Please design the body bolted to each robot tool, the passive half of a tool changer: 1,000 a year, light, within Ø240 × 45. Depths from the coupling face; R = radius.

- Steel locking ring Ø145.94 × 13, flush; twelve M6 threads at R65.5, every 30° from 15°. It pulls forward with 31 kN.
- Entering from the front: collar Ø105 to depth 26.5, its last 3 mm tapering to Ø100; balls out to R58.4, depth 6 to 22; cam Ø84.7, its Ø76 nose reaching depth 32.
- Two bushes Ø22.05 × 22, R92, 131/316°.
- Rubber seals at R85.5, 45° flanks, 4 proud: Ø20 at 8/44/166/184/352° (G3/8), Ø22.5 at 26/149/206/334° (G1/2). Hoses leave sideways; 7 bar.
- Tool behind: Ø80 spigot; M10 at R62.5, every 30° except 0/180°; Ø10 dowel at 0°.
- Switch target Ø8.92 × 6, R82.5, 225°.
- Modules: M4 at y ±87.5, x ±6/20/46, depth 7/16/25.

Thickness is set by what stacks up behind the ring: 39 mm gives the tool's M10 screws 20 mm of thread and fits the G1/2 ports in the rim. The material is 6061-T6, turned from bar, milled, drilled on an indexer and anodised.

The ring sits in a Ø146 recess. Its screws come from behind, with heads 8 mm deep, so 18 mm of aluminium is clamped between head and ring. The pull is 31 / 12 = 2.6 kN a screw.

Behind the ring, a Ø118 cavity clears the balls, then narrows to Ø102 at depth 28, which clears the collar by about 1.3 mm. The Ø80 bore runs on through the back: it centres the tool and leaves room for the cam's nose.

Each air passage opens in a 90° cone 0.5 mm larger than its seal's diameter, so the rubber is squeezed on its flank. The bush holes end in a shoulder, with Ø19 right through, so a worn bush can be driven out.

The model, in build123d:

```python
"""Tool body."""

from math import cos, radians, sin, tan
from build123d import *

BODY_R, FLAT_Y, EDGE = 107.5, 87.5, 0.5
TOOL_T = 39
RING_R = 73  # recess for the locking ring, called race below
NOTCH_ANGLES, NOTCH_R, NOTCH_W, NOTCH_DEPTH = (0, 145, 215), 107, 3.2, 4  # teaching marks
MODULE_X, MODULE_Z, MODULE_THREAD = (-46, -20, -6, 6, 20, 46), (-7, -16, -25), 6.5  # M4 in the flats
BOLT_R, BOLT_ANGLES = 62.5, [a for a in range(0, 360, 30) if a % 180]
BOLT_THREAD, DOWEL_D, DOWEL_DEPTH, DOWEL_ANGLE = 20, 10, 12, 180
CENTRING_R = 40
PORT_R = 85.5
PORT_ANGLES = {"G3/8": (14, 136, 172, 188, 356), "G1/2": (31, 154, 206, 334)}
PORT_BORE = {"G3/8": 10.2, "G1/2": 12.5}
SEAL_D = {"G3/8": 20, "G1/2": 22.5}
CONE_OVER = 0.5
TOOL_PORT_Z = -19
PORT_SPOT_R = 106.3
PIPE = {  # ISO 228 ports: major, pitch, core, thread depth, drill depth, flat seat
    "G1/8": (9.73, 0.907, 8.8, 8.5, 11, 15),
    "G3/8": (16.66, 1.337, 15, 12.5, 18, 23),
    "G1/2": (20.96, 1.814, 19, 14.5, 18, 28)}
METRIC = {3: (0.5, 2.5), 4: (0.7, 3.3), 5: (0.8, 4.2), 6: (1, 5), 10: (1.5, 8.5), 12: (1.75, 10.2)}  # pitch, core
SENSOR_ANGLE = 315
TARGET_R, TARGET_D, TARGET_SUNK = 82.5, 9, 1
TARGET_L = 6
PIN_R, PIN_ANGLES = 92, (49, 224)
BUSH_D = 22
TOOL_BUSH_L = 22
BUSH_RELIEF = 19
RACE_SCREW_R = 65.5
RACE_SCREW_ANGLES = range(15, 360, 30)
RACE_T = 13
RACE_HOLE, RACE_CBORE, RACE_CBORE_DEPTH = 6.6, 11, 8  # the screws get 9 Nm, which the aluminium under their heads bears
CAVITY_R, CAVITY_KNEE = 59, 16.2  # room for the locked balls
FLOOR_R, FLOOR_DEPTH, FLOOR_CHAMFER = 51, 28, 3.5
DOWN = (Align.CENTER, Align.CENTER, Align.MAX)


def polar(r, angle):
    return r * cos(radians(angle)), r * sin(radians(angle))


def mirrored(angles):
    """Angles on the face of the changer's other half, as they lie on this body's face."""
    return [(180 - a) % 360 for a in angles]


def front(r, angles, z=0):
    return [Pos(*polar(r, a), z) for a in angles]


def back(r, angles, z):
    return [Pos(*polar(r, a), z) * Rot(180, 0, 0) for a in angles]


def rim(r, angles, z):
    """Places whose z points radially outward, and whose x points to the back."""
    return [Rot(0, 0, a) * Pos(r, 0, z) * Rot(0, 90, 0) for a in angles]


def turned(profile, rounds=(), mode=Mode.ADD):
    """Revolves (r, z) corners about z; rounds are (corner, radius)."""
    with BuildSketch(Plane.XZ, mode=Mode.PRIVATE) as section:
        Polygon(*profile, align=None)
        for corner, radius in rounds:
            fillet(section.vertices().sort_by_distance(corner)[0], radius)
    revolve(section.sketch, Axis.Z, mode=mode)


def bored(places, d, depth):
    with Locations(*places):
        Cylinder(d / 2, depth, align=DOWN, mode=Mode.SUBTRACT)


def drilled(places, d, depth):
    """With the point of a 140 degree drill."""
    bored(places, d, depth)
    with Locations(*[at * Pos(0, 0, -depth) for at in places]):
        Cone(0, d / 2, d / 2 * tan(radians(20)), align=DOWN, mode=Mode.SUBTRACT)


def sunk(places, d):
    """A 90 degree countersink."""
    with Locations(*places):
        Cone(0, d / 2, d / 2, align=DOWN, mode=Mode.SUBTRACT)


def tapped(places, size, depth):
    pitch, core = METRIC[size]
    bored(places, size, depth)
    bored(places, core, depth + 3 * pitch)


def dowel_hole(angles, z):
    bored(back(BOLT_R, angles, z), DOWEL_D, DOWEL_DEPTH)
    bored(back(BOLT_R, angles, z), DOWEL_D - 0.2, DOWEL_DEPTH + 1)


def pipe_port(angles, z, size):
    major, pitch, core, thread, drill, seat = PIPE[size]
    bored(rim(BODY_R, angles, z), seat, BODY_R - PORT_SPOT_R)
    bored(rim(PORT_SPOT_R, angles, z), major, thread)
    drilled(rim(PORT_SPOT_R, angles, z), core, drill)


def plate(thickness, notch_angles):
    """The blank: outline, teaching notches and module holes."""
    with BuildPart(mode=Mode.PRIVATE) as blank:
        with BuildSketch():
            Circle(BODY_R)
            Rectangle(2 * BODY_R, 2 * FLAT_Y, mode=Mode.INTERSECT)
        extrude(amount=-thickness)
        chamfer(blank.edges().filter_by(Plane.XY), EDGE)
        with BuildSketch():
            with Locations(*[Rot(0, 0, a) * Pos(NOTCH_R + NOTCH_W / 2, 0) for a in notch_angles]):
                SlotCenterToCenter(NOTCH_W, NOTCH_W)
        extrude(amount=-NOTCH_DEPTH, mode=Mode.SUBTRACT)
        tapped([Pos(x, s * FLAT_Y, z) * Rot(-s * 90, 0, 0) for s in (1, -1) for x in MODULE_X for z in MODULE_Z], 4, MODULE_THREAD)
    add(blank.part)


TOOL_BORE = [(RING_R + EDGE, 0), (RING_R, -EDGE), (RING_R, -RACE_T), (CAVITY_R, -RACE_T), (CAVITY_R, -CAVITY_KNEE), (FLOOR_R, -FLOOR_DEPTH),
             (CENTRING_R + FLOOR_CHAMFER, -FLOOR_DEPTH), (CENTRING_R, -FLOOR_DEPTH - FLOOR_CHAMFER), (CENTRING_R, EDGE - TOOL_T), (CENTRING_R + EDGE, -TOOL_T)]

with BuildPart() as body:
    plate(TOOL_T, mirrored(NOTCH_ANGLES))
    turned([(0, 0), *TOOL_BORE, (0, -TOOL_T)], mode=Mode.SUBTRACT)
    bored(back(BOLT_R, BOLT_ANGLES, -TOOL_T), 10, BOLT_THREAD)
    bored(back(BOLT_R, BOLT_ANGLES, -TOOL_T), METRIC[10][1], TOOL_T)
    dowel_hole(mirrored([DOWEL_ANGLE]), -TOOL_T)
    bored(back(RACE_SCREW_R, RACE_SCREW_ANGLES, -TOOL_T), RACE_HOLE, TOOL_T)
    bored(back(RACE_SCREW_R, RACE_SCREW_ANGLES, -TOOL_T), RACE_CBORE, RACE_CBORE_DEPTH)
    bored(front(PIN_R, mirrored(PIN_ANGLES)), BUSH_D, TOOL_BUSH_L)
    bored(front(PIN_R, mirrored(PIN_ANGLES)), BUSH_RELIEF, TOOL_T)
    for size, angles in PORT_ANGLES.items():
        sunk(front(PORT_R, mirrored(angles)), SEAL_D[size] + CONE_OVER)
        drilled(front(PORT_R, mirrored(angles)), PORT_BORE[size], PORT_BORE[size] / 2 - TOOL_PORT_Z)
        pipe_port(mirrored(angles), TOOL_PORT_Z, size)
    bored(front(TARGET_R, mirrored([SENSOR_ANGLE])), TARGET_D, TARGET_SUNK + TARGET_L)
    sunk(front(TARGET_R, mirrored([SENSOR_ANGLE])), TARGET_D + 2 * TARGET_SUNK)

result = body.part
```
